- Part of a small box in which an air jet blows molten solder off an iron. This piece must shut the box toward the work table and the rear, and carry a sliding dross drawer.
- Datum: the deck's top, the box's middle plane and its front edge. Sizes: toward the table, rearward, up.
- A second sheet, 1.5 mm thick, lies under it on the deck and forms the far wall. That wall's inner face is 20.5 from the middle, with a 1.5 mm inside bend radius at its foot.
- Both sheets are held to the deck by M4 fasteners at (8, 14) and (8, 90), with nuts below.
- Drawer: 40.4 mm wide, 108.5 mm long; it runs 3 mm above the deck and stops against the rear. Its lower edges are rounded 2 mm outside.
- Lid: fits over sides 44 mm apart, underside at 86; M3 screws from the table side at 60 and 98 rearward, 77 up.
- Solder drops at up to 500 °C. 600 a year.

Drops fly toward the boards unless that side is closed, so the wall facing the table has no opening for them. Floor, side and rear come from one blank of 1.5 mm stainless, laser-cut and folded twice. Bare stainless stands hot solder, where paint would burn.

The side rises to 85 mm, 1 mm under the lid, which folds down over it. The rear has no such fold, and at 85 mm it would leave that 1 mm open, so it rises to 85.7 mm. At its bend it ends 19 mm either side of the middle, while the side walls' inner faces stand at 20.5. At that width all the way up, a 1.5 mm slit would run up each corner and small drops could fly out, so above the bend the rear widens to 20.2 mm either side. That leaves 0.3 mm at the corners and under the lid. Only the foot of each corner stays open, up to 4.5 mm above the deck where the bend ends, and the drawer stands in front of it. The floor lies on the other sheet, which puts its upper face at the drawer's 3 mm. It stops 19 mm from the middle on the far side, just clear of the other sheet's bend. The drawer has 0.3 mm beside the table-side wall, and the rear wall is its stop.

Two M4 studs are pressed into the floor from above and pass down through both sheets and the deck. Their nuts clamp the stack, and no screw head stands in the drawer's way. The lid's screws enter clinch nuts in the side.

The part in build123d (millimetres):

```python
"""Left cleaner wall. The origin is on the deck's top in the box's middle plane, 6 mm behind the front edge.

It is drawn with the table on the side of -x, then mirrored, so in the result +x points toward the table.
"""

from build123d import *

LEFT = (-1, 0, 0)
UP = (0, 0, 1)
DOWN = (0, 0, -1)
CUT = Mode.SUBTRACT


def pair(half, middle=0):
    return middle - half, middle + half


def grid(xs, ys, zs):
    """All points with these coordinates; each is one number or several."""
    xs, ys, zs = (v if isinstance(v, (list, tuple)) else [v] for v in (xs, ys, zs))
    return [(x, y, z) for x in xs for y in ys for z in zs]


CLINCH = {3: (4.2, 6.3, 1.5), 4: (5.4, 7.9, 2)}  # shank, body, height
PANEL = 1.5
CLEANER_W = 44
CLEANER_Y = (-6, 104)
CLEANER_H = 85
CLEANER_STUDS = (-8, (8, 84))
CLEANER_LID_SCREWS = ((54, 92), 77)
LID_UNDERSIDE = 86
REAR_GAP = 0.3  # from the rear's edges to the side walls and the lid


def block(xs, ys, zs, mode=Mode.ADD):
    with Locations(tuple(sum(span) / 2 for span in (xs, ys, zs))):
        Box(*(abs(b - a) for a, b in (xs, ys, zs)), mode=mode)


def outline(corners):
    """A sketch through corners (u, v), or (u, v, radius) where they are round."""
    with BuildSketch() as sketch:
        area = sum(a[0] * b[1] - a[1] * b[0] for a, b in zip(corners, corners[1:] + corners[:1]))
        Polygon(*[c[:2] for c in corners[::1 if area > 0 else -1]], align=None)
        for u, v, radius in (c for c in corners if len(c) == 3 and c[2]):
            fillet(sketch.vertices().sort_by_distance((u, v, 0))[0], radius)
    return sketch.sketch


def prism(axis, corners, span, mode=Mode.ADD):
    """Extrudes an outline over a span of x, y or z; its corners have the other two coordinates."""
    low, high = sorted(span)
    plane = {"x": Plane.YZ.offset(low), "y": Plane.XZ.offset(-high), "z": Plane.XY.offset(low)}[axis]
    extrude(plane * outline(corners), high - low, dir=plane.z_dir, mode=mode)


def folded(axis, path, span, t=PANEL, radius=None):
    """Bent sheet. The path is one face of it, and the metal lies to the path's left."""
    radius, points = radius or t, [Vector(p) for p in path]
    ways = [(b - a).normalized() for a, b in zip(points, points[1:])]
    near, far = [], []
    for p, a, b in zip(points, ways[:1] + ways, ways + ways[-1:]):
        turn = a.cross(b).Z
        q = p + Vector(UP).cross(a + b) * (t / (1 + a.dot(b)))
        radii = (0, 0) if abs(turn) < 1e-9 else (radius + t, radius) if turn > 0 else (radius, radius + t)
        near.append((p.X, p.Y, radii[0]))
        far.append((q.X, q.Y, radii[1]))
    prism(axis, near + far[::-1], span)


def on(way, points):
    return Locations(*[Plane(p, z_dir=way) for p in points])


def holes(way, points, d, depth):
    """Holes into the face that looks this way."""
    with on(way, points):
        Cylinder(d / 2, depth, align=(Align.CENTER, Align.CENTER, Align.MAX), mode=CUT)


side = -1

(front, rear), half, bend = CLEANER_Y, CLEANER_W / 2, 2 * PANEL
with BuildPart() as wall:
    folded("x", [(front, PANEL), (rear, PANEL), (rear, CLEANER_H)], pair(half - bend))
    folded("y", [(-half, CLEANER_H), (-half, PANEL), (0, PANEL)], (front, rear - bend))
    block((-half, PANEL - half), CLEANER_Y, (PANEL + bend, CLEANER_H))
    block(pair(half - PANEL - REAR_GAP), (rear - PANEL, rear), (PANEL + bend, LID_UNDERSIDE - REAR_GAP))  # the rear widens above its bend and shuts the corners
    holes(DOWN, grid(*CLEANER_STUDS, PANEL), 4, PANEL)
    holes(LEFT, grid(-half, *CLEANER_LID_SCREWS), CLINCH[3][0], PANEL)
    if side < 0:
        mirror(about=Plane.YZ, mode=Mode.REPLACE)

result = wall.part
```
